In our powered ankle, a planetary gearbox has to stand over the screw's thrust bearings, truly in line with them. This part joins the two. Datum: the drive's axis, and the top of the bearings' outer rings as height 0.

- The bearing housing has a 26 mm H7 seat, open at the top. Its upper face is at 1.7 mm. Four M3 screws come up through it on a 33 mm circle, at 45 degrees to the gearbox's.
- Nothing else holds the outer rings down.
- A locknut, 16 mm across flats and 5 high, turns on the inner rings.
- The gearbox's face lies at 8 mm. It has a pilot of 19 mm, 2 long, and four M3 threads, 5.5 deep, on a 26 mm circle.

The screw pushes the rings up with 1.2 kN in a step and 3.25 kN at proof load. There is room for 41 mm across and 36 fore and aft. Make 200 a year.

Alignment decides the shape. A spigot of 25.97 mm enters the bearings' own seat, and the 19 mm pilot bore is cut in the same set-up, so gearbox and screw share one axis. It is milled from 7075-T6.

The spigot is 2 mm long where the seat leaves 1.7. The plate therefore stands 0.3 clear of the housing, and the four screws clamp the outer rings instead of the housing's face. At proof load each M3 carries 3,250 / 4 = 813 N, about 160 MPa.

The plate is 6 mm thick and 38.9 x 34 in plan. From below, a 20.5 mm bore, 3.5 deep in the plate, clears the locknut's corners by 1 mm and its top by 0.5. The gearbox has to be screwed on from below too, so two crossing slots, 7 wide and 2 deep, sink the button heads above the bearings. They leave 4 mm of plate under the gearbox.

CAD program (build123d, mm):

```python
"""Gearbox mount. Its spigot centres it in the bearings' seat, and clamps their outer rings.
z = 0 is the plate's underside, 2 mm above the top of the outer rings."""

import math
from build123d import *

PLAY = 0.03
LEAD_IN = 0.4
BUSH_FLANGE, END_PLAY = 1, 0.05  # a bush's flange and the end play, on each side of the bearing housing
BEARING_D = 26
HOUSING_DEEP = 31
HOUSING_R = 6.5
BARREL_BOLTS = 33
STEP = 2
MOUNT_T = 6
MOUNT_TOP = 4
MOUNT_SLOT = 7
MOUNT_BORE = (20.5, 3.5)
MOUNT_DEEP = 34
MOUNT_R = 9
GEARBOX_PILOT = 19
GEARBOX_BOLTS = 26
FRAME_HALF = 26.5
SEAT_T = 6
SEAT_HALF = FRAME_HALF - SEAT_T
ARM_HALF = SEAT_HALF - BUSH_FLANGE - END_PLAY
DOWN = (Align.CENTER, Align.CENTER, Align.MAX)


def rounded(corners, plane=Plane.XY):
    """A face through corners (a, b), or (a, b, radius) where they are rounded."""
    points, ends = [Vector(*c[:2]) for c in corners], []
    for k, (corner, at) in enumerate(zip(corners, points)):
        back, on = (points[k - 1] - at).normalized(), (points[(k + 1) % len(points)] - at).normalized()
        radius, half = sum(corner[2:]), math.radians(back.get_angle(on)) / 2
        crown = at + (back + on).normalized() * radius * (1 / math.sin(half) - 1) if radius else at
        ends.append((at + back * radius / math.tan(half), crown, at + on * radius / math.tan(half)))
    edges = []
    for (start, crown, end), following in zip(ends, ends[1:] + ends[:1]):
        edges += [Edge.make_three_point_arc(start, crown, end)] if start != end else []
        edges += [Edge.make_line(end, following[0])] if (following[0] - end).length > 1e-6 else []
    face = Face(Wire(edges))
    return plane * (face if face.normal_at().Z > 0 else -face)


def both_sides(right):
    """The corners of a symmetric outline, from those of its right half."""
    return right + [(-a, *rest) for a, *rest in right[::-1]]


def flipped(x, y, z):
    return Location((x, y, z), (180, 0, 0))


def barrel_bolts():
    return PolarLocations(BARREL_BOLTS / 2, 4, 45)


def gearbox_bolts():
    return PolarLocations(GEARBOX_BOLTS / 2, 4)


def housing_outline(deep=HOUSING_DEEP, radius=HOUSING_R):
    return rounded(both_sides([(ARM_HALF, -deep / 2, radius), (ARM_HALF, deep / 2, radius)]))


with BuildPart() as mount:
    Cylinder((BEARING_D - PLAY) / 2, STEP, align=DOWN)
    chamfer(mount.edges().sort_by(Axis.Z)[0], LEAD_IN)
    extrude(housing_outline(MOUNT_DEEP, MOUNT_R), MOUNT_T)
    with Locations(flipped(0, 0, 0)):
        Hole(MOUNT_BORE[0] / 2, MOUNT_BORE[1])  # room of the locknut
    for turn in (0, 90):  # the heads of the gearbox screws lie in these slots
        Box(3 * ARM_HALF, MOUNT_SLOT, 2 * (MOUNT_T - MOUNT_TOP), rotation=(0, 0, turn), mode=Mode.SUBTRACT)
    with Locations((0, 0, MOUNT_T)):
        CounterSinkHole(GEARBOX_PILOT / 2, GEARBOX_PILOT / 2 + LEAD_IN, MOUNT_T, 90)
        with gearbox_bolts():
            Hole(1.7)
        with barrel_bolts():
            Hole(1.5)

result = mount.part
```
